Design the right half of a toy bee's hollow head; 100,000 a year. Zero is the neck's axis at the collar's top. In mm, x runs to the tail, y right, z up. The halves are cemented at y = 0.

- Left half: four pins, 1.64 across, 4 long, at x/z -22.2/14.8, -11.2/40.3, 19.3/31.8, 13.8/10.8.
- Collar top: leans 11 degrees forward.
- Neck post: 11 across, flats 9 apart across y, both at the collar's top; it narrows upward by 0.8 degrees a side. Its catch, 3.6 wide, hooks over a ledge whose top is at z 11.3. A child pulls the head off with about 25 N.
- Eye: ellipse 36.4 x 29.2, centred at -2.6/18.8/20.1, turned 11 degrees forward, long axis rising 17 degrees to the tail.
- Held in the joint: antennae (waist 12 x 3.6, at x 5.3 and z 44.8 to 46.3, between a collar and a flange of 15.6 x 6.4), jaw tab (11 x 2.2, at -25.9/2.3, pointing 43 degrees down), brow pegs (2.2 across, leaning 39 degrees forward, their axes through -20.5/30.6 and -8.1/40.6).

A glossy, curved shell with this many seats is a job for moulding. ABS takes the gloss and the cement. The wall is 1.3 mm, and the mould parts at the joint, so every seat there is a notch that opens sideways.

The head must not rock, so it meets the post twice: at its floor and at a deck 11 mm higher, each with 0.06 mm of play. The deck is 15 mm long, stands on two webs and takes the catch. It runs out sideways into the wall, so it needs no slide.

Four bosses, 3.6 mm across, have 1.8 mm sockets for the pins. The sockets are 8 mm deep, which leaves room for cement. A rib ties each boss to the wall.

The eye gets an elliptical pocket with 0.08 mm of play and a closed backing. A 3 mm hole in the backing vents the space behind the eye. Radii of up to 3 mm blend floor and backing into the wall. A raised eyelid and a nostril are styling.

The model, in CadQuery:

```python
"""Right head shell. Here the neck's axis meets the collar's top at x -20.8, z 14.2, not at zero."""

import math
import cadquery as cq

WALL = 1.3
RIB = 1.0
DRAFT = 0.8
SLOPE = math.tan(math.radians(DRAFT))
SNUG = 0.08  # play of a part in its seat, on each side
GAP = 0.2  # clearance at the deck and round the catch
LEAD_IN = 0.3
COLLAR_X = -20.8
COLLAR_Z = 14.2
COLLAR_TILT = 11
NECK_D = 11.0
NECK_FLATS = 9.0
NECK_PLAY = 0.06
DECK_Z, DECK_LENGTH = 25.5, 15.0
CATCH_WIDTH = 3.6
CATCH_BARB = 0.55
HEAD_OUTLINE = [(6.2, 38.3), (2.1, 26.1), (-6.8, 17.4), (-19.2, 12.7), (-33.0, 12.0), (-44.2, 14.5), (-49.7, 21.2),
                (-49.0, 33.1), (-47.1, 46.3), (-41.2, 56.3), (-29.5, 61.5), (-15.6, 62.5), (-3.6, 58.4), (4.4, 50.1)]
HEAD_APEX, HEAD_HALF, HEAD_FULLNESS = (-9.3, 32.3), 23.0, 2.1
HEAD_PINS = [(-43.0, 29.0, 180), (-32.0, 54.5, 115), (-1.5, 46.0, 20), (-7.0, 25.0, -45)]  # x, z, way to the wall
HEAD_COVE, DECK_COVE, DECK_ROOT = 3.0, 1.0, 0.6  # inside radii: round the floor and the eye's backing, under the deck, and where it meets the shell
EYE_VENT_D = 3.0  # a hole in the backing vents the dome and takes the stub of its sprue
HEAD_PIN_D, HEAD_PIN_LENGTH, HEAD_BOSS_D = 1.8, 4.0, 3.6
EYE_AT, EYE_YAW, EYE_ROLL = (-23.4, -18.8, 34.3), 11, 17
EYE_HALF = (18.2, 14.6)
EYE_SUNK = 0.9
EYELID = [(-41.0, 33.5), (-40.7, 39.8), (-38.2, 44.8), (-34.1, 48.5), (-28.1, 51.3), (-20.8, 52.1), (-14.6, 50.7), (-10.7, 47.5), (-8.8, 44.0)]
EYELID_HIGH = 0.6
NOSTRIL_AT, NOSTRIL = (-49.95, -4.6, 23.2), (0.6, 2.7, 1.8)  # runs out sideways, the way the mould opens
BROW_AT = (-35.5, 0, 49.5)
BROW_TILT = 39
BROW_PEGS, BROW_PEG_D, BROW_PEG_END = (-7.5, 8.5), 2.2, 2.0
JAW_AT, JAW_TILT = (-47.1, 0, 16.9), 43
JAW_TAB_Z = -0.6
JAW_TAB = (11.0, 2.2)
ANTENNA_AT = (-15.5, 0, 62.5)
ANTENNA_BASE, ANTENNA_NECK, ANTENNA_STEPS = (15.6, 6.4), (12.0, 3.6), (-0.5, -2.0, -3.5, -4.8)

COLLAR_PLANE = cq.Plane(cq.Location((COLLAR_X, 0, COLLAR_Z), (0, -COLLAR_TILT, 0)))
HEAD_FLOOR = cq.Plane(cq.Location(COLLAR_PLANE) * cq.Location((0, 0, SNUG), (180 - DRAFT, 0, 0)))  # the left head shell's underside
EYE_PLANE = cq.Plane(cq.Location(EYE_AT, (0, 0, -EYE_YAW)) * cq.Location((0, 0, 0), (90, 0, 0)) * cq.Location((0, 0, -EYE_SUNK), (0, 0, EYE_ROLL)))
BROW_PLANE = cq.Plane(cq.Location(BROW_AT, (0, -BROW_TILT, 0)))
JAW_PLANE = cq.Plane(cq.Location(JAW_AT, (0, -JAW_TILT, 0)) * cq.Location((0, 0, 0), (0, 0, 180)))


def cone(start, end, d, draft):
    """A round bar, d across at its start, that narrows by the draft toward its end."""
    start = cq.Vector(start)
    way = cq.Vector(end) - start
    return cq.Solid.makeCone(d / 2, d / 2 - way.Length * math.tan(math.radians(draft)), way.Length, start, way)


def cone_y(place, y0, y1, d, draft):
    x, z = place[:2]
    return cone((x, y0, z), (x, y1, z), d, draft)


def rib(plane, length, thick, depth):
    """A wall whose free edge lies on the plane, and that thickens by its draft behind it."""
    grown = 2 * depth * SLOPE
    return (
        cq.Workplane(plane)
        .rect(length, thick)
        .workplane(offset=-depth)
        .rect(length + grown, thick + grown)
        .loft(ruled=True)
    )


def ellipsoid(centre, halves):
    ball = cq.Workplane().sphere(1).rotate((0, 0, 0), (0, 0, 1), 90).val()
    stretch = cq.Matrix([[halves[0], 0, 0, 0], [0, halves[1], 0, 0], [0, 0, halves[2], 0], [0, 0, 0, 1]])
    return cq.Workplane(obj=ball.transformGeometry(stretch)).translate(centre)


def skull(grow=0.0):
    """The left half of the head's skin, grown outward or, for the room inside, inward."""
    points = [cq.Vector(x, 0, z) for x, z in HEAD_OUTLINE]
    knots = [0.0]
    for i in range(len(points)):
        knots.append(knots[-1] + (points[(i + 1) % len(points)] - points[i]).Length)
    outline = cq.Edge.makeSpline(points, periodic=True, parameters=knots)
    points = [p + outline.tangentAt(k, mode="parameter").cross(cq.Vector(0, 1, 0)) * grow for p, k in zip(points, knots)]
    apex, contours = cq.Vector(HEAD_APEX[0], 0, HEAD_APEX[1]), []
    for angle in range(0, 85, 7):
        c, s = math.cos(math.radians(angle)), math.sin(math.radians(angle))
        reach = (c ** HEAD_FULLNESS + s ** HEAD_FULLNESS) ** (-1 / HEAD_FULLNESS)
        y = -(HEAD_HALF + grow) * s * reach + 0.3 * (grow < 0) * (1 - s)
        contour = [apex + (p - apex) * (c * reach * (1 - 0.012 * s)) + cq.Vector(0, y, 0) for p in points]
        contours.append(cq.Wire.assembleEdges([cq.Edge.makeSpline(contour, periodic=True, parameters=knots)]))
    return cq.Workplane(obj=cq.Solid.makeLoft(contours))


def beyond(plane, offset=0.0):
    """All that lies in front of a plane."""
    return cq.Workplane(plane).workplane(offset=offset).box(120, 120, 40, centered=(True, True, False))


def neck(grow, z0, z1):
    """The neck's post, grown all round, from z1 down to z0."""
    return neck_taper(cq.Vector(COLLAR_X, 0, z1), cq.Vector(0, 0, 1), grow - (z1 - COLLAR_Z) * SLOPE, z1 - z0, DRAFT)


def neck_taper(top, up, grow, length, angle):
    """The post's section at its top, grown all round, that widens by the angle for a length under it."""
    plane = cq.Plane(top, (0, 1, 0), up * -1)
    d, flats = NECK_D + 2 * grow, NECK_FLATS + 2 * grow
    more = 2 * length * math.tan(math.radians(angle))
    return (
        cq.Workplane(plane)
        .rect(flats, 2 * d)
        .workplane(offset=length)
        .rect(flats + more, 2 * d)
        .loft(ruled=True)
        .intersect(cq.Workplane(obj=cone(top, plane.toWorldCoords((0, 0, length)), d, -angle)))
    )


def catch_reach():
    """How far the catch's stem stands out from the neck's axis at its foot."""
    flat = NECK_FLATS / 2 - (DECK_Z - COLLAR_Z) * SLOPE
    foot, groove = COLLAR_Z - 1, DECK_Z - WALL - 2 * GAP
    return flat + CATCH_BARB + (groove - foot) * SLOPE


def obround(size, z0, z1, grow=0.0):
    """A step of the antennae's root."""
    x, y, z = ANTENNA_AT
    return cq.Workplane(origin=(x, y, z + z0)).slot2D(size[0] + 2 * grow, size[1] + 2 * grow, 90).extrude(z1 - z0)


def deck_block(length, top, radius, taper):
    high = 20
    profile = cq.Sketch().rect(length, high).vertices().fillet(radius)
    return cq.Workplane("XZ", origin=(COLLAR_X, 0.5, top - high / 2)).placeSketch(profile).extrude(HEAD_HALF, taper=taper)


def deck():
    """The deck and its two webs, from just past the seam out into the head's left wall."""
    top, web = DECK_Z - GAP / 2, RIB - 0.1
    under = deck_block(DECK_LENGTH - 2 * web, top - WALL + GAP, DECK_COVE, DRAFT)
    return deck_block(DECK_LENGTH, top, DECK_COVE + web, -DRAFT).cut(under)


def head_outside():
    """The outside of the left head shell."""
    eyelid = (
        cq.Workplane("XZ", origin=(0, -10, 0))
        .spline(EYELID)
        .close()
        .extrude(20)
        .intersect(skull(EYELID_HIGH))
    )
    rise = 8
    grown = rise * math.tan(math.radians(EYE_YAW + 1))
    eye = (
        cq.Workplane(EYE_PLANE)
        .ellipse(*(half + SNUG for half in EYE_HALF))
        .workplane(offset=rise)
        .ellipse(*(half + SNUG + grown for half in EYE_HALF))
        .loft(ruled=True)
    )
    return skull().union(eyelid).cut(eye).cut(beyond(HEAD_FLOOR)).cut(ellipsoid(NOSTRIL_AT, NOSTRIL))


def head_hollow():
    """The hollow of the left head shell, before its pins or sockets."""
    hollow = (
        skull(-WALL)
        .cut(beyond(EYE_PLANE, -WALL))
        .cut(beyond(HEAD_FLOOR, -WALL))
        .faces("%PLANE")
        .edges()
        .filter(lambda e: e.Center().y < 0)
        .fillet(HEAD_COVE)
    )

    bridge = deck()

    def at_root(edge):
        """Whether the deck meets the shell here; its own long edges lie high and near the seam."""
        middle = edge.positionAt(0.5)
        if middle.y > 0 or (middle.z > 20 and middle.y > -12):
            return False
        return bridge.val().distance(cq.Vertex.makeVertex(*middle.toTuple())) < 0.01

    hollow = hollow.cut(bridge).edges().filter(at_root).fillet(DECK_ROOT)

    hollow = hollow.union(cq.Workplane(obj=cone(
        EYE_PLANE.origin + cq.Vector(0, 2 * WALL, 0), EYE_PLANE.origin - cq.Vector(0, WALL, 0), EYE_VENT_D, DRAFT)))
    antenna_plane = cq.Plane((ANTENNA_AT[0], 1, ANTENNA_AT[2] + ANTENNA_STEPS[2] + 3.15), (1, 0, 0), (0, 1, 0))
    hollow = hollow.cut(rib(antenna_plane, ANTENNA_BASE[1] + 2, 6, 14))
    for x, z, way in HEAD_PINS:
        c, s = math.cos(math.radians(way)), math.sin(math.radians(way))
        hollow = hollow.cut(cq.Workplane(obj=cone_y((x, z), 1, -24, HEAD_BOSS_D, -DRAFT)))
        hollow = hollow.cut(rib(cq.Plane((x + 4 * c, -1, z + 4 * s), (c, 0, s), (0, 1, 0)), 8, RIB - 0.1, 23))

    # The holes for the neck in the deck and in the floor
    hollow = (
        hollow
        .union(neck(NECK_PLAY, COLLAR_Z - 2, DECK_Z + 1))
        .union(neck_taper(COLLAR_PLANE.toWorldCoords((0, 0, 0.8)), COLLAR_PLANE.zDir, 0, 0.8, 40))
        .union(
            cq.Workplane(origin=(COLLAR_X, 0, COLLAR_Z - 2))
            .box(CATCH_WIDTH + 2 * LEAD_IN, 2 * (catch_reach() + GAP), 5, centered=(True, True, False))
        )
    )

    # Notches in the seam for antennae, brow and jaw
    hollow = hollow.union(obround(ANTENNA_BASE, ANTENNA_STEPS[1], 2, SNUG)).union(obround(ANTENNA_NECK, ANTENNA_STEPS[3], 0, SNUG))
    for u in BROW_PEGS:
        start, end = (BROW_PLANE.toWorldCoords((u, 0, w)) for w in (BROW_PEG_END, 12))
        hollow = hollow.union(cq.Workplane(obj=cone(start, end, BROW_PEG_D + 2 * SNUG, -DRAFT)))
    jaw_tab = (
        cq.Workplane(JAW_PLANE)
        .workplane(offset=JAW_TAB_Z)
        .center(-0.75, 0)
        .box(5.5, JAW_TAB[0] + 2 * SNUG, JAW_TAB[1] + 2 * SNUG)
    )
    return hollow.union(jaw_tab)


# The left has the pins, the right their sockets
shell = head_outside().cut(head_hollow()).mirror("XZ")
for place in HEAD_PINS:
    shell = shell.cut(cq.Workplane(obj=cone_y(place, -0.2, 2 * HEAD_PIN_LENGTH, HEAD_PIN_D, DRAFT)))

result = shell
```
